Each foot of a cargo drone's landing frame needs a joint between a sloping leg, a level cross rail and the rubber foot below.

Datum: centre of the foot's flat top. Up is away from the foot, inward is along the rail.
- Leg: tube, 40 mm outside. Its axis passes the datum and leans inward by 19.5°; it starts 24 mm along that axis and has a 4.1 mm cross hole at 60 mm.
- Rail: tube, 35 mm outside, axis 73.1 mm up. It ends 57.5 mm inward and has a 4.1 mm cross hole at 69 mm.
- Foot: 36 mm flat top with a stem of 13.9 mm, 10 mm long.
- Another fitting on the rail begins 85 mm inward.
- Hard landing: 1.47 kN up and up to 0.52 kN sideways at the ground.
- Wet grass and mud. Quantity: 240 a year.

Three axes meet here at odd angles, and the foot's side force acts below the rail, so the joint must be stiff. I mill it from one block of 6061. A weldment would need a jig for the 19.5° and would lose strength beside its seams.

The block is 46 mm thick and 96 high, and reaches 82 mm inward, just short of the next fitting. The leg's bore is 40.2 mm, with walls of 2.9 that thin to 2.2 beside the lower end of the pockets; the rail's is 35.2 mm and 25 deep. The extra 0.2 mm is for glue. A 4.1 mm hole through each socket takes a cross pin that sets the tube's angle and backs the bond.

The foot's side force bends the joint in the plane of leg and rail. Below the rail's socket, beside the leg's, I therefore keep a 6 mm web in that plane and pocket the metal on both sides. A 14 mm hole below takes the foot's stem.

The model, in build123d:

```python
"""Corner. Joins a leg to a cross rail, over the foot."""

import math
from build123d import *

def cos(degrees):
    return math.cos(math.radians(degrees))


def tan(degrees):
    return math.tan(math.radians(degrees))


GLUE_GAP = 0.2  # on the diameter of every bonded socket
LEAD_IN = 0.5
FOOT_R = 18
FOOT_STEM_D = 14
FOOT_STEM_L = 10
RAKE, SPLAY = 10, 19.5
LEG_D = 40
LEG_SEAT = 24
RACK_Z = 90
RAIL_H = (RACK_Z - FOOT_R) / cos(RAKE)
CROSS_RAIL_D = 35
CORNER_T, CORNER_H, CORNER_IN, CORNER_RAIL_SEAT, CORNER_WEB, CORNER_EDGE = 46, 96, 82, 25, 6, 4
CORNER_POCKET = [(-77, 5), (-25, 5), (-42, 50), (-77, 50)]
FRAME_PIN_HOLE = 4.1
CORNER_LEG_PIN = 60
CORNER_RAIL_PIN = -69
LOW = (Align.CENTER, Align.CENTER, Align.MIN)


def polygon(points, plane=Plane.XY):
    """A face through corners (u, v) or (u, v, radius)."""
    with BuildSketch() as sketch:
        Polygon(*[p[:2] for p in points], align=None)
        for u, v, radius in (p for p in points if len(p) > 2 and p[2]):
            fillet(sketch.vertices().sort_by_distance((u, v, 0))[0], radius)
    face = sketch.sketch.face()
    return plane * (face if face.normal_at().Z > 0 else -face)


def drilled(at, along, d, depth, lead_in=0):
    with Locations(Plane(at, z_dir=along)):
        Cylinder(d / 2, depth, align=LOW, mode=Mode.SUBTRACT)
        if lead_in:
            Cone(d / 2 + lead_in, d / 2, lead_in, align=LOW, mode=Mode.SUBTRACT)


def spot(place, x=0, y=0, z=0):
    return (place * Pos(x, y, z)).position


def way(place, x, y, z):
    return spot(place, x, y, z) - spot(place)


LEG_AXIS = Rot(0, -SPLAY, 0)
CORNER_PINS = [spot(LEG_AXIS, z=CORNER_LEG_PIN), Vector(CORNER_RAIL_PIN, 0, RAIL_H)]
CORNER_MOUTH = (-CORNER_H * tan(SPLAY), (LEG_D + GLUE_GAP) / 2 / cos(SPLAY), (LEG_D + GLUE_GAP) / 2)  # middle and half axes of the leg's bore in the top face

with BuildPart() as corner:
    with BuildSketch(Plane(LEG_AXIS).offset(-CORNER_H)):
        Circle(CORNER_T / 2)
        Rectangle(2 * CORNER_H, CORNER_T, align=(Align.MAX, Align.CENTER))
    extrude(amount=3 * CORNER_H)
    with Locations((-CORNER_IN, 0, 0)):
        Box(2 * CORNER_IN, 2 * CORNER_T, CORNER_H, align=(Align.MIN, Align.CENTER, Align.MIN), mode=Mode.INTERSECT)
    fillet(corner.edges().filter_by(Axis.Y).group_by(Axis.X)[0], CORNER_EDGE)
    pocket = [(x, z, 6.5) for x, z in CORNER_POCKET]
    for side in (1, -1):
        extrude(polygon(pocket, Plane.XZ.offset(side * CORNER_WEB / 2)), side * CORNER_T, mode=Mode.SUBTRACT)
    drilled(spot(LEG_AXIS, z=LEG_SEAT), way(LEG_AXIS, 0, 0, 1), LEG_D + GLUE_GAP, 2 * CORNER_H)
    x, long, short = CORNER_MOUTH
    for depth in (0, 2 * LEAD_IN):
        with BuildSketch(Plane.XY.offset(CORNER_H - depth)):
            with Locations((x, 0)):
                Ellipse(long + LEAD_IN - depth, short + LEAD_IN - depth)
    loft(mode=Mode.SUBTRACT)
    for at in CORNER_PINS:
        drilled(at + Vector(0, CORNER_T, 0), (0, -1, 0), FRAME_PIN_HOLE, 2 * CORNER_T)
    drilled((-CORNER_IN, 0, RAIL_H), (1, 0, 0), CROSS_RAIL_D + GLUE_GAP, CORNER_RAIL_SEAT, LEAD_IN)
    drilled((0, 0, 0), (0, 0, 1), FOOT_STEM_D, FOOT_STEM_L + 0.5)

result = corner.part
```
